- A slide between a steel channel and the mast that swings in front of it, on a pin 620 or 690 mm away.
- Datum: pad centre on the channel's face.
- Gap between channel and mast: 5 mm.
- Channel: flat for 87 mm to each side; M4 threads 55 mm to each side of centre. A curved slot's nearest edge is 23 mm above.
- Mast: coated aluminium plate, 132 mm to each side when upright.
- Motion: up to 60 mm each way, slow, a few corrections in each pass.
- Load: 360 N, from a 160 N push at the mast's top.
- Grit and damp, no lubrication.
- 600 a year, both positions alike.

It runs dry against a coated aluminium face, so it must be softer than the coat and not swell. Acetal does both; nylon would take up water and close the gap. Sheet of 5 mm fills the gap as bought. The outline is laser-cut, and the countersinks are then drilled.

At 150 x 22 mm, less the screw holes, about 3,100 mm² bear the load: 360 / 3,100 = 0.12 MPa, so wear will be slow. The length stays on the channel's flat, and the 22 mm height stays 12 mm below the slot.

The countersinks are 10.2 mm across, which sinks the M4 heads 0.6 mm under the face. That is the wear allowance before steel touches the mast. Corners of 4 mm take the points off the outline. They don't ease the edges at the sliding face, which are drawn square and could scrape the coat: break these by 0.3 mm all round before the pad is fitted.

The model, in FreeCAD:

```python
"""Wear pad."""

import FreeCAD as App
import Part
from FreeCAD import Vector

CLEAR = {3: 3.4, 4: 4.5, 5: 5.5, 6: 6.6, 8: 9, 10: 11, 12: 12.5}
SUNK = 0.1  # a countersunk head's usual depth under the face; this pad's countersinks add 0.5 for wear
PAD = 5
PAD_SIZE = (150, 22)
PAD_SCREW_Y = 55
SIDES = (-1, 1)


def sunk_d(d):
    return 2.24 * d + 2 * SUNK  # ISO 10642


w, h = PAD_SIZE
pad = Part.makeBox(w, h, PAD, Vector(-w / 2, -h / 2, 0))
pad = pad.makeFillet(4, [e for e in pad.Edges if e.BoundBox.ZLength > PAD / 2])

hole_r = CLEAR[4] / 2
sink_r = sunk_d(4) / 2 + 0.5
sink_depth = sink_r - hole_r  # 90 degree countersink
for s in SIDES:
    x = s * PAD_SCREW_Y
    pad = pad.cut(Part.makeCylinder(hole_r, PAD + 2, Vector(x, 0, -1)))
    pad = pad.cut(Part.makeCone(hole_r, sink_r, sink_depth, Vector(x, 0, PAD - sink_depth)))

result = pad
Part.show(result)
```
